Design the robot's floor pan, which carries nearly everything. Datum: floor z=0 under the centre, front −y, mm. The surrounding skirt is 156.8 inside, but notched inward to x=±70.5 between y=−16 and −1. Its six posts end at z=21.6 on radius 72.5, at −48.5, 2, 60.5, 119.5, 178 and 228.5°. The steering turret needs a 36.6 well at (0,−57). The gearbox roofs it at z=18.6, with fixing holes at (−24,−57), (25,−53), (−7,−33). Brush spindles at (±53,−24) are 4.6 thick at z=28.45, under their pulleys, and taper 0.7° a side downward. Their brush hubs are 28 across and reach up to z=8. Rear wheels, 22 across, turn on 3x24 pins at (±51,36.5,11). A 50.2x10.2 nozzle passes at (0,25.5). The dust bin stands over it, pushed back by the fan's foam ring; its rear wall starts at y=33.4, z=7.8 and leans back 4° upward to z=23.1, where the bin steps back over the cells. Two AA cells lie crosswise about (0,52,14), between contact plates at x=±27.3, behind a 58x33 door. Fixing holes: board (37,−45.5), (26.5,−15.5), z=14; fan (−10.4,−22.7), (−39.6,−22.7), z=18.7. The fan motor's can, on the axis x=−25, z=20, ends at y=−42.7, with a boss 10 across behind it. The board's push switch is at (26.5,−40). Robot 285 g; indoors; 200,000 a year.

With this many seats in one piece, moulding is the only sensible route, and ABS is tough enough for snaps and self-tapping screws. The floor is 1.6 mm thick with its underside at z = 5, and the tray is 156.3 mm across, which leaves about 0.2 mm inside the skirt.

Nearly everything stands up from the floor, and the mould opens along z. The turret well and brush recesses have their own walls, tied to the rim. Each spindle gets a tower with a bearing 19.5 mm long. Its bore tapers with the spindle, so the play stays at 0.09 mm a side from top to bottom. Three gussets brace its foot.

The rear pins snap up past barbs 2.6 mm apart, on two free fingers at each end, so they need no screws. Tapered mould blades through the floor form those barbs. The door's screw goes into a brass insert, because a thread in ABS would wear with every change of cells.

The model, in FreeCAD:

```python
"""Base."""

import FreeCAD as App
import Part
from FreeCAD import Vector
from math import atan2, cos, degrees, radians, sin, tan

WALL, THIN = 1.6, 1.3
DRAFT, FINE = 1.0, 0.7
SHUT = 3.0  # the lean of each edge along which the mould's halves shut on each other
PILOT = 1.84
CLEAR = 2.6
BOSS = 5.0
NOTCH = [(73.2, -4.4), (72.1, -14.1), (84.0, -10.3), (84.0, 0)]
BUTTON_AT = (26.5, -40.0)
SCREW_R, SCREW_ANGLES = 72.5, (-48.5, 2, 60.5, 119.5, 178, 228.5)
SCREW_SEAT_Z = 20.0  # the screws' heads bear here; the wells end at 22.6, under the arms of the robot's lid, which reach down to 23.5
POST_Z = SCREW_SEAT_Z + WALL
BIN_WALL = 1.4
STEP_Y = 32.0
STEP_Z = 24.5
STEP_LEAN = 4
STEP_ROUND = 5.0
SLOT_Y = 25.5
SLOT = (50.2, 10.2)
BASE_Z, BASE_R, BASE_RIM_Z = 5.0, 78.15, 10.3
FLOOR_Z = BASE_Z + WALL
TURRET_AT, WELL_D = (0, -57.0), 36.6
BRUSH_X, BRUSH_Y, RECESS_D, RECESS_Z, TOWER_Z = 53.0, -24.0, 35.0, 8.8, 28.3
REAR_X = 51.0
REAR_Y = 36.5
REAR_D = 22.0
POCKET = (12.0, 25.0)
REAR_Z = REAR_D / 2
REAR_PIN, PIN_SLOT, SEAT_X = (3, 24), 3.24, 7.9
FINGER_X, FINGER_W, BARB_Y, BARB_Z = 10.1, 2.6, 1.3, 10.15
CLIP_AT = (45.5, 9.0)  # holds the leads of the cells
BAY_Y, BAY, BAY_Z, DOOR = 52.0, (55.8, 30.4), 21.45, (58.0, 33.0)
CELL_Y = 7.55
DOOR_SCREW_X, DOOR_TAB_Z, DOOR_EAR, TONGUE = -33.2, 8.0, 7.4, (5.0, 10.0)
INSERT = (3.0, 4)
CONTACT_X = 27.3
CONTACT_W = 10.0
CONTACT_Z = (8.2, 20.0)
LIP_Z = 9.5
LUG_W = 2.1
LUG_Y = 1.0


def polar(r, angle, about=(0, 0)):
    return about[0] + r * cos(radians(angle)), about[1] + r * sin(radians(angle))


def bearing(a, b):
    return degrees(atan2(b[1] - a[1], b[0] - a[0]))


def lean(height, angle=DRAFT):
    return height * tan(radians(angle))


def on_turret(at):
    return TURRET_AT[0] + at[0], TURRET_AT[1] + at[1]


MOTOR_L = 25.0
MOTOR_BELL = (10.0, 2.3)
CASE_Z = 18.6
CASE_EARS = [(-24.0, 0), (25.0, 4.0), (-7.0, 24.0)]
SPINDLE_D = 4.6
FAN_AT = (-25.0, -17.7, 20.0)
FOOT_X = 14.6
FOOT_Z = -5.0
BOARD_Z = 14.0
BOARD_SCREWS = [(37.0, -45.5), (26.5, -15.5)]
BRUSHES = [(s * BRUSH_X, BRUSH_Y) for s in (1, -1)]
REAR_WHEELS = [(s * REAR_X, REAR_Y) for s in (1, -1)]
SHELL_SCREWS = [polar(SCREW_R, a) for a in SCREW_ANGLES]
FAN_SCREWS = [(FAN_AT[0] + s * FOOT_X, FAN_AT[1] + FOOT_Z) for s in (1, -1)]
CENTRE = [(0, 0)]


def disc(d, places, z0, z1, draft=DRAFT):
    """Round blocks drawn from z0 to z1, narrowing toward z1 by the draft."""
    height, way = abs(z1 - z0), Vector(0, 0, z1 - z0)
    if not draft:
        return [Part.makeCylinder(d / 2, height, Vector(x, y, z0), way) for x, y in places]
    return [Part.makeCone(d / 2, d / 2 - lean(height, draft), height, Vector(x, y, z0), way) for x, y in places]


def pad(w, h, places, z0, z1, draft=DRAFT):
    """Rectangular blocks drawn from z0 to z1, narrowing toward z1; a place's third number turns its block."""
    height = abs(z1 - z0)
    x, y, t = w / 2, h / 2, lean(height, draft)
    upright = App.Rotation(Vector(1, 0, 0), 90 if z1 > z0 else -90)
    blocks = []
    for place in places:
        angle = place[2] if len(place) > 2 else 0
        # A wedge narrows along its own y
        block = Part.makeWedge(-x, 0, -y, t - y, t - x, x, height, y, y - t, x - t)
        block.Placement = App.Placement(Vector(place[0], place[1], z0), App.Rotation(Vector(0, 0, 1), angle) * upright)
        blocks.append(block)
    return blocks


def oblong(length, width, at, z0, z1):
    r = width / 2
    a = length / 2 - r
    outline = Part.Wire([
        Part.LineSegment(Vector(-a, -r, 0), Vector(a, -r, 0)).toShape(),
        Part.Arc(Vector(a, -r, 0), Vector(a + r, 0, 0), Vector(a, r, 0)).toShape(),
        Part.LineSegment(Vector(a, r, 0), Vector(-a, r, 0)).toShape(),
        Part.Arc(Vector(-a, r, 0), Vector(-a - r, 0, 0), Vector(-a, -r, 0)).toShape(),
    ])
    return Part.Face(outline).extrude(Vector(0, 0, z1 - z0)).translated(Vector(at[0], at[1], z0))


def figure(*points):
    """The face of a polygon."""
    return Part.Face(Part.makePolygon([*points, points[0]]))


def radial(r, *angles, about=(0, 0)):
    """Places at a radius, each with its x pointing outward."""
    return [(*polar(r, a, about), a) for a in angles]


def placed(places, *shapes):
    return [s.translated(Vector(x, y, 0)) for x, y in places for s in shapes]


def spun(*profile):
    """A profile of (r, z) revolved about z."""
    return figure(*[Vector(r, 0, z) for r, z in profile]).revolve(Vector(0, 0, 0), Vector(0, 0, 1), 360)


def bore(d, z0, z1, places, lead=0.25):
    """Straight holes from z0 to z1, with a lead-in at z0."""
    mouth = z0 + (lead if z1 > z0 else -lead)
    return placed(places, spun((0, z0), (d / 2 + lead, z0), *([(d / 2, mouth)] if lead else []), (d / 2, z1), (0, z1)))


def pilots(z0, z1, places):
    """Drafted holes for self-tapping screws, which enter at z0."""
    mouth, r = z0 - 0.3, PILOT / 2
    return placed(places, spun((0, z0), (r + 0.3, z0), (r, mouth), (r - lean(mouth - z1, FINE), z1), (0, z1)))


def screw_posts(body, places, z0, z1, depth):
    """The body with posts added and their pilot holes cut."""
    body = body.fuse(disc(BOSS + 2 * lean(z1 - z0, FINE), places, z0, z1, FINE))
    return body.cut(pilots(z1, z1 - depth, places))


def notches(grow, z0, z1):
    outline = figure(*[Vector(x, y, 0) for x, y in NOTCH])
    foot = outline.makeOffset2D(grow).OuterWire.translated(Vector(0, 0, z0))
    top = outline.makeOffset2D(grow - lean(z1 - z0)).OuterWire.translated(Vector(0, 0, z1))
    notch = Part.makeLoft([foot, top], True, True)
    return [notch, notch.mirror(Vector(0, 0, 0), Vector(1, 0, 0))]


def rounded_top(w, h, z0, z1, radius, draft=DRAFT):
    """A drafted block whose two top edges along x are rounded."""
    block = pad(w, h, CENTRE, z0, z1, draft)[0]
    return block.makeFillet(radius, [e for e in block.Edges if e.CenterOfMass.z > z1 - 0.01 and e.BoundBox.YLength < 0.1])


def wheel_hood(grow):
    """The pocket of a rear wheel; grown by a wall, its outside."""
    top, (width, length) = REAR_D + 1 + grow, POCKET
    hood = rounded_top(width + 2 * grow, length + 2 * grow, BASE_Z, top, 9 + grow)
    return hood.makeFillet(1.8 + grow, [e for e in hood.Edges if e.CenterOfMass.z > BASE_Z + 1 and e.BoundBox.XLength < 1])


def finger_rooms(top):
    """The fingers of a rear pin narrow upward within these."""
    return pad(FINGER_W, 2 * PIN_SLOT, [(FINGER_X, 0), (-FINGER_X, 0)], FLOOR_Z, top, SHUT)


def pin_seat(top):
    """The block that carries a rear pin on both sides of its wheel."""
    return pad(2 * SEAT_X, PIN_SLOT + 3, CENTRE, FLOOR_Z, top, SHUT)[0]


def pin_lugs():
    """At each end of a rear pin: two free fingers whose barbs it snaps past, and a stop."""
    wall, top = PIN_SLOT / 2, REAR_Z + 0.3
    finger = [(wall, FLOOR_Z), (wall + 1.05, FLOOR_Z), (wall + 0.98, top), (wall + 0.02, top), (wall - 0.02, BARB_Z + 0.45), (BARB_Y, BARB_Z), (wall - 0.04, BARB_Z - 1.3)]
    bar = figure(*[Vector(-REAR_PIN[1] / 2, y, z) for y, z in finger]).extrude(Vector(REAR_PIN[1], 0, 0))
    fingers = [bar.common(room) for room in finger_rooms(top)]
    fingers += [f.mirror(Vector(0, 0, 0), Vector(0, 1, 0)) for f in fingers]
    stops = pad(1.2, PIN_SLOT, [(end * (REAR_PIN[1] / 2 + 0.95), 0) for end in (1, -1)], FLOOR_Z, REAR_Z + 1, FINE)
    return fingers + stops


def bay_room():
    """The room for the cells, with lips at both ends behind which the contacts slide in."""
    room = rounded_top(*BAY, FLOOR_Z, BAY_Z, 2.0, FINE)
    lips, gaps = [], []
    for x, ys in ((1, (-1, 0, 1)), (-1, (-1, 1))):
        lips += pad(3, 7.2, [(x * (CONTACT_X + 0.45), y * 2 * CELL_Y) for y in ys], BAY_Z, LIP_Z, FINE)
    for x, y, width in ((1, CELL_Y, CONTACT_W), (1, -CELL_Y, CONTACT_W), (-1, 0, CONTACT_W + 2 * CELL_Y)):
        gaps += pad(2.0, width + 0.5, [(x * (CONTACT_X + 0.8), y)], LIP_Z, CONTACT_Z[1], FINE)
    room = room.cut([lip.cut(gaps) for lip in lips])
    return room.cut(pad(2 * CONTACT_X, THIN, CENTRE, BAY_Z, BAY_Z - 3.5, 3))


def tongue_window(reach):
    return pad(reach, TONGUE[1] + 0.6, [(BAY[0] / 2 - 1 + reach / 2, BAY_Y)], FLOOR_Z, DOOR_TAB_Z, 0)


def door_outline(grow, z0, z1):
    plate = pad(DOOR[0] + 2 * grow, DOOR[1] + 2 * grow, [(0, BAY_Y)], z0, z1, 0)[0]
    ear = pad(2 * DOOR_EAR + 2 * grow, DOOR_EAR + 2 * grow, [(DOOR_SCREW_X + DOOR_EAR / 2, BAY_Y)], z0, z1, 0)[0]
    return [s.makeFillet(r + grow, [e for e in s.Edges if e.BoundBox.ZLength > 0.1]) for s, r in ((plate, 1), (ear, 1.5))]


inside = BASE_R - 1.4
case_posts = [on_turret(e) for e in CASE_EARS]

# Tray with the two notches
tray = Part.makeCone(BASE_R - 0.1, BASE_R, BASE_RIM_Z - BASE_Z, Vector(0, 0, BASE_Z))
tray = tray.makeFillet(1.0, [e for e in tray.Edges if e.BoundBox.ZMax < BASE_Z + 0.01])
hollow = Part.makeCone(inside - 0.07, inside, BASE_RIM_Z - FLOOR_Z, Vector(0, 0, FLOOR_Z))
hollow = hollow.makeFillet(0.5, [e for e in hollow.Edges if e.BoundBox.ZMax < FLOOR_Z + 0.01])
base = tray.cut(hollow)
within = disc(2 * inside + 1, CENTRE, FLOOR_Z, BASE_RIM_Z, 0)[0]
base = base.fuse([n.common(within) for n in notches(WALL + 1.5, FLOOR_Z, BASE_RIM_Z)])

# Turret well, brush recesses and screw wells, each tied to the rim
base = base.fuse(disc(WELL_D + 3, [TURRET_AT], BASE_Z - 1, CASE_Z))
base = base.fuse(disc(RECESS_D + 3, BRUSHES, FLOOR_Z, BASE_RIM_Z))
base = base.fuse(pad(3.0, 5.6, radial(inside - 1, *SCREW_ANGLES), FLOOR_Z, BASE_RIM_Z))
base = base.fuse(disc(9.0, SHELL_SCREWS, FLOOR_Z, BASE_RIM_Z))
base = base.fuse(disc(8.2, SHELL_SCREWS, BASE_RIM_Z, POST_Z + 1))
base = base.fuse(pad(3.4, 17, radial(inside - 1.2, *[bearing((0, 0), c) for c in (TURRET_AT, *BRUSHES)]), FLOOR_Z, BASE_RIM_Z))
base = base.removeSplitter()
base = base.cut(notches(WALL + 0.1, BASE_Z, BASE_RIM_Z))
base = base.cut(disc(WELL_D, [TURRET_AT], BASE_Z - 1, CASE_Z))
base = base.cut(disc(RECESS_D, BRUSHES, BASE_Z, RECESS_Z))
base = base.cut(disc(5.7, SHELL_SCREWS, BASE_Z, SCREW_SEAT_Z))
base = base.cut(bore(BOSS + 0.3, POST_Z + 1, POST_Z, SHELL_SCREWS, lead=0.2))
base = base.cut(bore(CLEAR, SCREW_SEAT_Z, POST_Z, SHELL_SCREWS, lead=0))

# Brush towers with their gussets
base = base.fuse(disc(SPINDLE_D + 3, BRUSHES, BASE_RIM_Z, TOWER_Z, FINE))
for centre, out in zip(BRUSHES, (0, 180)):
    base = base.fuse(pad(4.5, 1.2, radial(4.5, out, out + 120, out - 120, about=centre), BASE_RIM_Z, BASE_RIM_Z + 7))
base = base.cut(disc(SPINDLE_D + 0.18, BRUSHES, TOWER_Z, RECESS_Z, FINE))

# Rear wheel pockets, with the pins' seats and lugs
base = base.fuse(placed(REAR_WHEELS, wheel_hood(1.4)))
base = base.fuse(placed(REAR_WHEELS, pin_seat(REAR_Z + 2.8)))
base = base.cut(placed(REAR_WHEELS, wheel_hood(0)))
base = base.cut(pad(REAR_PIN[1] + 0.7, PIN_SLOT, REAR_WHEELS, BASE_Z, FLOOR_Z, 0))
base = base.cut(pad(2 * SEAT_X + 1, PIN_SLOT, REAR_WHEELS, FLOOR_Z, REAR_Z + REAR_PIN[0] / 2, FINE))
base = base.fuse(placed(REAR_WHEELS, *pin_lugs()))
base = base.removeSplitter()

# Battery bay, with the door's seat and screw
door_screw = [(DOOR_SCREW_X, BAY_Y)]
base = base.fuse(door_outline(1.6, FLOOR_Z, DOOR_TAB_Z))
base = base.fuse(placed([(0, BAY_Y)], rounded_top(BAY[0] + 2.6, BAY[1] + 2.6, FLOOR_Z, BAY_Z + THIN, 2 + THIN, FINE)))
base = base.fuse(disc(10.4, door_screw, FLOOR_Z, DOOR_TAB_Z + 1.4, 0))
base = base.fuse(disc(2 * INSERT[0] + 0.3, door_screw, DOOR_TAB_Z, DOOR_TAB_Z + INSERT[1] + 1 + THIN, FINE))
base = base.removeSplitter()
base = base.cut(door_outline(0.3, BASE_Z, FLOOR_Z))
base = base.cut(disc(8.0, door_screw, FLOOR_Z, DOOR_TAB_Z, 0))
base = base.cut(bore(INSERT[0], DOOR_TAB_Z, DOOR_TAB_Z + INSERT[1] + 1, door_screw))
base = base.cut(placed([(0, BAY_Y)], bay_room()))
base = base.cut(pad(1.2, LUG_W + 0.4, [(CONTACT_X - 0.15, BAY_Y + LUG_Y + s * CELL_Y) for s in (1, -1)], BAY_Z + THIN, BAY_Z, 0))
base = base.cut(tongue_window(5))

# Two ribs back the bin against the fan's foam ring
foot, bay, top = STEP_Y + BIN_WALL + 0.02, BAY_Y - BAY[1] / 2 - 0.5, STEP_Z - STEP_ROUND - 1
rib = [(foot, FLOOR_Z), (bay, FLOOR_Z), (bay, top), (foot + lean(top - 1 - FLOOR_Z, STEP_LEAN), top - 1)]
bar = figure(*[Vector(-SLOT[0], y, z) for y, z in rib]).extrude(Vector(2 * SLOT[0], 0, 0))
base = base.fuse([bar.common(b) for b in pad(1.4, 2 * BAY[1], [(s * SLOT[0] / 2, STEP_Y) for s in (1, -1)], FLOOR_Z, top, FINE)])
base = base.cut(oblong(SLOT[0] + 0.15, SLOT[1] + 0.15, (0, SLOT_Y), BASE_Z, FLOOR_Z))

# Posts for gearbox, board and fan, the fan motor's back rest, and the wire clip
for post in case_posts[:2]:
    base = base.fuse(pad(3.6, 1.1, radial(WELL_D / 2 + 2.6, bearing(TURRET_AT, post), about=TURRET_AT), FLOOR_Z, CASE_Z - 3, FINE))
base = screw_posts(base, case_posts, FLOOR_Z, CASE_Z, 10)
base = screw_posts(base, BOARD_SCREWS, FLOOR_Z, BOARD_Z, 7.2)
base = base.fuse(pad(7, 1.3, [BUTTON_AT], FLOOR_Z, BOARD_Z, FINE))  # backs the board under the switch
base = screw_posts(base, FAN_SCREWS[:1], FLOOR_Z, FAN_AT[2] - THIN, 10)
base = screw_posts(base, FAN_SCREWS[1:], BASE_RIM_Z, FAN_AT[2] - THIN, 7.6)
rest_y = FAN_AT[1] - MOTOR_L - 0.95
base = base.fuse(pad(10, 1.5, [(FAN_AT[0], rest_y)], FLOOR_Z, FAN_AT[2] - MOTOR_BELL[0] / 2 - 0.25, FINE))
base = base.fuse(pad(1.2, 4, [(FAN_AT[0], rest_y - 2)], FLOOR_Z, FAN_AT[2] - 7, FINE))
base = base.fuse(pad(1.2, 4, [(CLIP_AT[0] + s * 1.75, CLIP_AT[1]) for s in (1, -1)], FLOOR_Z, FLOOR_Z + 8, FINE))

result = base.removeSplitter()
Part.show(result)
```
